The last wheel of a small servo drives the joint and turns its angle sensor. Datum: output axis and the case's middle plane; z toward the output, mm.

- Driving pinion: module 0.6, 10 teeth, 25°, shift +0.15, centre distance 11.7, z −4.5 to 2.5. Reduction 2.9.
- Lower bearing: Ø6 hole, z −7 to −4.6.
- Thrust lip: z 12.9 to 13.7, hole Ø8.2.
- Output disc: 17-tooth spline on 18 pitches, Ø7.2/6.2, z 13.75 to 17.2, kept by a central 2.6 mm tapping screw. The disc's hub runs in the upper bearing.
- Sensor rotor: Ø4 D-hole, flat 1.5 from the axis on the same side as the spline's missing tooth, z −9.1 to −7.8; no backlash allowed.
- Torque: 0.33 N m steady, 1.62 N m stalled.
- Greased, 90,000 a year.

Wheel, shaft, spline and sensor key are one moulding in PA6-GF30. At 90,000 a year that removes three joints, each of which could slip or add backlash.

A reduction of 2.9 from 10 teeth means 29. At stall the teeth carry 1.62 N m / 8.7 mm = 186 N, so they use almost the whole pinion: 6.6 mm wide. A ring-shaped recess between shaft and rim avoids a thick lump that would shrink unevenly.

The shaft is 9.6 mm and ends 0.05 mm below the thrust lip. Above it the section falls to the 6.2 mm spline root round a 2.2 mm screw hole. There the stall torque gives about 35 MPa in shear, the shaft's weakest place.

The tail is 5.88 mm, leaving 0.12 mm of play in its hole. The D-shaped key is 0.02 mm oversize from axis to face, a push fit that keeps the sensor free of backlash.

The part in FreeCAD (millimetres):

```python
"""Output gear."""

import math

import FreeCAD as App
import Part
from FreeCAD import Vector

DRAFT = 0.6
LEAD_IN = 0.3
FLOOR_TOP = -4.6
TAIL_END = -7
HORN_UNDER = 17.2
BUSH_FROM = 12.9
BUSH_LIP = 0.8
SHAFT_D, NECK_D, END_FLOAT = 9.6, 8, 0.05  # the bush's lip lies between the shaft's shoulder and the hub
SPLINE_D, SPLINE_ROOT, SPLINE_TEETH, SPLINE_FROM = 7.2, 6.2, 18, BUSH_FROM + BUSH_LIP
TAIL_D, KEY_D, KEY_FLAT = 6, 4, 1.5
TAIL_PLAY = 0.12
SPLINE_PRESS = 0.06
STAGES = [(0.3, 10, 42), (0.4, 10, 30), (0.4, 11, 29), (0.4, 11, 29), (0.6, 10, 29)]  # module, pinion, wheel
PRESSURE_ANGLE, SHIFT, BACKLASH, ROOT_ROUND = 25, 0.15, 0.14, 0.35  # all but the angle in modules
OUTPUT_FROM = -4.4
OUTPUT_TO = 2.2
BOARD_Z = -9.4


def cylinder(d, start, end):
    return Part.makeCylinder(d / 2, end - start, Vector(0, 0, start))


def cone(r_start, r_end, start, end):
    return Part.makeCone(r_start, r_end, end - start, Vector(0, 0, start))


def narrowing(length, draft):
    return length * math.tan(math.radians(draft))


def polar(radius, angle):
    return Vector(radius * math.cos(angle), radius * math.sin(angle), 0)


def teeth(module, count, shift):
    """Involute spur teeth with fully rounded roots, the first one on +X."""
    pressure, pitch = math.radians(PRESSURE_ANGLE), module * count / 2
    base, tip, root = pitch * math.cos(pressure), pitch + module * (1 + shift), pitch - module * (1.25 - shift)
    involute = lambda angle: math.tan(angle) - angle
    thick = (math.pi / 2 + 2 * shift * math.tan(pressure) - BACKLASH / 2) / count
    half = lambda r: thick + involute(pressure) - involute(math.acos(min(base / r, 1)))
    foot, gap = max(base, root + ROOT_ROUND * module), math.pi / count
    flank = (3 * foot + 2 * tip) / 5
    edges = []
    for k in range(count):
        middle = 2 * math.pi * k / count
        rise = [polar(r, middle - half(r)) for r in (foot, flank, tip)]
        fall = [polar(r, middle + half(r)) for r in (tip, flank, foot)]
        edges.append(Part.Arc(*rise).toShape())
        edges.append(Part.LineSegment(rise[2], fall[0]).toShape())
        edges.append(Part.Arc(*fall).toShape())
        edges.append(Part.Arc(fall[2], polar(root, middle + gap), polar(foot, middle + 2 * gap - half(foot))).toShape())
    return Part.Face(Part.Wire(edges))


def spline(more=0):
    """Teeth with flanks of 30 degrees. The groove at +Y is left out, so that the horn goes on one way only."""
    groove = [(SPLINE_D, -7.5), (SPLINE_ROOT, -2.8), (SPLINE_ROOT, 2.8), (SPLINE_D, 7.5)]
    points = [polar((d + more) / 2, math.radians(90 + 360 * k / SPLINE_TEETH + a)) for k in range(1, SPLINE_TEETH) for d, a in groove]
    return Part.Face(Part.makePolygon(points + points[:1]))


def make_key(start, end, more=0):
    """The key for the potentiometer's 4 mm D hole, with a lead-in at its lower end."""
    radius, flat = KEY_D / 2 + more, KEY_FLAT + more
    body = cylinder(2 * radius, start + LEAD_IN, end).fuse(cone(radius - LEAD_IN, radius, start, start + LEAD_IN))
    side = [(-3, start), (flat - LEAD_IN, start), (flat, start + LEAD_IN), (flat, end), (-3, end)]
    points = [Vector(-3, y, z) for y, z in side]
    return body.common(Part.Face(Part.makePolygon(points + points[:1])).extrude(Vector(6, 0, 0)))


def make_output_gear():
    module, _, count = STAGES[4]
    tail, tip = (TAIL_D - TAIL_PLAY) / 2, BOARD_Z + 0.3

    gear = teeth(module, count, -SHIFT).extrude(Vector(0, 0, OUTPUT_TO - OUTPUT_FROM))
    gear.translate(Vector(0, 0, OUTPUT_FROM))
    floor = OUTPUT_FROM + 2.2
    inset = narrowing(OUTPUT_TO - floor, 1)
    recess = cone((SHAFT_D + 3) / 2 - inset, (SHAFT_D + 3) / 2, floor, OUTPUT_TO)
    recess = recess.cut(cone(SHAFT_D / 2 + inset, SHAFT_D / 2, floor, OUTPUT_TO))
    gear = gear.cut(recess)

    shoulder = BUSH_FROM - END_FLOAT
    shaft = cone(SHAFT_D / 2, SHAFT_D / 2 - narrowing(shoulder - OUTPUT_TO, DRAFT), OUTPUT_TO, shoulder)
    neck = cylinder(NECK_D, shoulder, SPLINE_FROM - 0.1)

    splines = spline(SPLINE_PRESS).extrude(Vector(0, 0, HORN_UNDER - SPLINE_FROM + 0.1))
    splines.translate(Vector(0, 0, SPLINE_FROM - 0.1))
    bevel = cylinder(NECK_D, HORN_UNDER - 0.7, HORN_UNDER)
    bevel = bevel.cut(cone(NECK_D / 2, SPLINE_ROOT / 2 + 0.1, HORN_UNDER - 0.7, HORN_UNDER))
    splines = splines.cut(bevel)

    tail_from = TAIL_END + 0.1
    tail_body = cylinder(2 * tail, tail_from + LEAD_IN, OUTPUT_FROM)
    tail_lead = cone(tail - LEAD_IN, tail, tail_from, tail_from + LEAD_IN)
    key = make_key(tip, tail_from, 0.02)  # a push fit, so that the flat has no backlash

    gear = gear.multiFuse([shaft, neck, splines, tail_body, tail_lead, key]).removeSplitter()
    bore = cone(1.1 - narrowing(HORN_UNDER - FLOOR_TOP, 0.55), 1.1, FLOOR_TOP, HORN_UNDER)
    return gear.cut(bore).removeSplitter()


result = make_output_gear()
Part.show(result)
```
